This is the see-through body of a 500 mL conical laboratory flask, 50,000 a year, steamed at 121 °C and washed with bleach and detergent. It holds 500 mL with 30 mL free, shows 50 mL steps from 100 to 450 mL, fits a 102 ±1 mm shaker clamp, stands at most 180 mm to the rim and is lifted by its neck with 7.7 N.

Measured down from the rim, a GL 45 thread (45 × 4 mm, root 42 mm) runs from 6.5 to 20 mm, and the cap's skirt reaches 22.6 mm. The cap seals with a 30° cone, 29.6 to 31.6 mm across, in a 30 ±0.5 mm bore, and its stop lands on the rim between 34.2 and 36.6 mm diameter. A flexible pour ring, 37.8 mm in bore, stands 5 mm down; its snap lengths reach in to 37.1 mm, 2.8 to 3.1 mm down.

Clear, steam-proof and bleach-proof together point to borosilicate glass, and the yearly number to blowing it in a mould.

From a 102 mm base, a 14.5° cone puts the 500 mL level about 116 mm up, with some 45 mL free above. The wall is 2.4 mm in the cone. The inner cone runs on to the bore behind the thread, so the glass thickens gradually to 6 mm there. The heel's 15 mm radius avoids a sharp corner, and the base is hollowed 1.2 mm so that it stands on a ring. A 48.5 mm bead above the 46 mm neck stops the fingers.

A 1.5 mm rounding at the mouth gives the cap's cone a smooth seat and leaves the rim flat from 33 to 37 mm for the stop. Below the rim, a 38 mm lip ramps into a 37.1 mm groove, giving the ring 0.45 mm of catch a side. The scale is enamel on the unbroken wall, each tick set from the inside volume.

The part in CadQuery (millimetres):

```python
"""Flask. It stands on z = 0, with its rim at z = 160.6; HEIGHT is to the top of the closed cap."""

import cadquery as cq
from math import cos, pi, radians, tan

THREAD_D = 45
ROOT_D = 42
BORE_D = 30
THREAD_TOP, THREAD_END = 6.5, 20  # below the rim
BODY_D, HEIGHT, HEEL_R, CONE_ANGLE = 102, 165, 15, 14.5
WALL, BASE_WALL, MOUTH_R = 2.4, 3.5, 1.5
BASE_RINGS, BASE_STEP, BASE_RAMP = (9, 19, 29), 0.4, 3  # the base is hollowed in three soft steps
NECK_D, NECK_BLEND = 46, 25
BEAD_D, BEAD_Z, BEAD_H = 48.5, 133.5, 6
LIP_D, LIP_H, LIP_EDGE, LIP_RAMP, GROOVE_D, SHOULDER = 38, 1.4, 0.5, 1.4, 37.1, 5  # seat of the pour ring
MARKS = range(100, 451, 50)
SCALE_AT, LONG_TICK, SHORT_TICK = -77, 19, 10
TICK_W, TICK_RELIEF = 0.8, 0.2  # enamel printed on the unbroken wall; drawn thicker than its film so that it can be read
CAP_H = 26
CAP_DEPTH = 23.6
HEADROOM = 2
CAP_TOP = CAP_H - CAP_DEPTH
CEILING_Z = HEIGHT - CAP_TOP
RIM_Z = CEILING_Z - HEADROOM
SLOPE = tan(radians(CONE_ANGLE))


def cone_r(z, depth=0):
    """Radius of the cone at height z, so deep under its outer face."""
    return BODY_D / 2 - HEEL_R + (HEEL_R - depth) / cos(radians(CONE_ANGLE)) - (z - HEEL_R) * SLOPE


def cone_z(r, depth=0):
    return (cone_r(0, depth) - r) / SLOPE


PUSH_UP = len(BASE_RINGS) * BASE_STEP
FLASK_OUTSIDE = [
    (0, PUSH_UP, 0),
    *[(r + k * BASE_RAMP, PUSH_UP - (i + k) * BASE_STEP, 10) for i, r in enumerate(BASE_RINGS) for k in (0, 1)],
    (cone_r(0), 0, HEEL_R),  # heel
    (NECK_D / 2, cone_z(NECK_D / 2), NECK_BLEND),
    (NECK_D / 2, BEAD_Z - BEAD_H / 2, 1),  # bead
    (BEAD_D / 2, BEAD_Z - BEAD_H / 4, 2),
    (BEAD_D / 2, BEAD_Z + BEAD_H / 4, 2),
    (ROOT_D / 2, BEAD_Z + BEAD_H * 2 / 3, 2),
    (ROOT_D / 2, RIM_Z - THREAD_END - 1.5, 1),  # thread
    (THREAD_D / 2, RIM_Z - THREAD_END, 0),
    (THREAD_D / 2, RIM_Z - THREAD_TOP, 0),
    (ROOT_D / 2, RIM_Z - SHOULDER, 0.5),  # shoulder, groove and lip for the ring
    (GROOVE_D / 2, RIM_Z - SHOULDER, 0.4),
    (GROOVE_D / 2, RIM_Z - LIP_H - LIP_RAMP, 1),
    (LIP_D / 2, RIM_Z - LIP_H, 1),
    (LIP_D / 2, RIM_Z, LIP_EDGE),
]
FLASK_INSIDE = [
    (0, PUSH_UP + BASE_WALL, 0),  # the floor follows the hollow base
    (BASE_RINGS[0], PUSH_UP + BASE_WALL, 50),
    (BASE_RINGS[-1] + BASE_RAMP, BASE_WALL, 50),
    (cone_r(BASE_WALL, WALL), BASE_WALL, HEEL_R - WALL),
    (BORE_D / 2, cone_z(BORE_D / 2, WALL), NECK_BLEND),  # the cone runs on into the neck, so the wall thickens slowly
    (BORE_D / 2, RIM_Z, MOUTH_R),
]


def section(rows):
    """The closed profile, with its corners rounded; it starts at a sharp corner."""
    points = [cq.Vector(x, z, 0) for x, z, _ in rows]
    profile = cq.Workplane("XZ").moveTo(points[0].x, points[0].y)
    for i in range(1, len(rows)):
        corner, radius = points[i], rows[i][2]
        if radius == 0:
            profile = profile.lineTo(corner.x, corner.y)
            continue
        before = (corner - points[i - 1]).normalized()
        after = (points[(i + 1) % len(points)] - corner).normalized()
        setback = radius * tan(before.getAngle(after) / 2)
        start, end = corner - before * setback, corner + after * setback
        profile = profile.lineTo(start.x, start.y).tangentArcPoint((end.x, end.y), relative=False)
    return profile.close()


def level(millilitres):
    """Height of that volume in the flask: what the heel holds, then a frustum of the cone."""
    z = 1.5 * HEEL_R
    heel = section([*FLASK_INSIDE[:4], (cone_r(z, WALL), z, 0), (0, z, 0)]).revolve(360, (0, 0, 0), (0, 1, 0))
    r = (cone_r(z, WALL) ** 3 - 3 * SLOPE * (1000 * millilitres - heel.val().Volume()) / pi) ** (1 / 3)
    return round(cone_z(r, WALL), 1)


LEVELS = {volume: level(volume) for volume in MARKS}
SPINE_LOW, SPINE_HIGH = min(LEVELS.values()) - TICK_W / 2, max(LEVELS.values()) + TICK_W / 2


def stroke(low, high):
    """Corners of an enamel stroke, in a plane through the axis."""
    return [(cone_r(low, WALL / 2), low), (cone_r(low, -TICK_RELIEF), low), (cone_r(high, -TICK_RELIEF), high), (cone_r(high, WALL / 2), high)]


scale_plane = cq.Plane.named("XZ").rotated((0, SCALE_AT, 0))
flask = section(FLASK_OUTSIDE + FLASK_INSIDE[::-1]).revolve(360, (0, 0, 0), (0, 1, 0))
flask = flask.union(cq.Workplane(scale_plane).polyline(stroke(SPINE_LOW, SPINE_HIGH)).close().extrude(TICK_W))
for volume, z in LEVELS.items():
    tick = (
        cq.Workplane(scale_plane)
        .polyline(stroke(z - TICK_W / 2, z + TICK_W / 2))
        .close()
        .revolve(SHORT_TICK if volume % 100 else LONG_TICK, (0, 0, 0), (0, 1, 0))
    )
    flask = flask.union(tick)

result = flask
```
